Ball bearings on a robot arm's fixed 17 mm shaft must keep their distance. Two equal rings are wanted for two places:

- between the inner rings of two neighbouring bearings, whose faces must stand 9.3 mm apart;
- between the last bearing and a wave washer, where 10 mm are free up to the end plate and the washer needs 0.7 mm.

The bearings' inner rings measure 24.4 mm outside. Seals and outer rings turn beside them and must not be touched. The load is only the washer's light axial push. The ring is slid on by hand during assembly, and some damp gets in from outdoors. Two pieces a year.

Length is what matters here: both places come to 9.3 mm, so one ring serves both. It is turned from bar, parted off and then faced, which makes the ends parallel; a tilted ring would cock the bearings.

The outside is 22 mm. That stays 1.2 mm inside the edge of the bearing's inner ring all round, so the spacer cannot rub on a seal. The bore is 17.2 mm, loose enough to slide on by hand, since the shaft does not need to centre it closely. The remaining wall of 2.4 mm is ample for the wave washer's push.

Stainless 303 turns cleanly and needs no coating. Paint on the end faces would change the length. Small chamfers keep burrs off the bearing faces.

The model, in CadQuery:

```python
"""Thin spacer."""

import cadquery as cq

B6203 = (17, 40, 12, 24.4)
WASHER_D = 22
SHAFT_GAP = 10
WAVE_GAP = 0.7

THIN_GAP = SHAFT_GAP - WAVE_GAP  # a wave washer at the near plate takes up the stack's tolerances

result = (
    cq.Workplane("XY")
    .circle(WASHER_D / 2)
    .circle((B6203[0] + 0.2) / 2)
    .extrude(THIN_GAP)
    .faces("|Z")
    .edges()
    .chamfer(0.3)
)
```
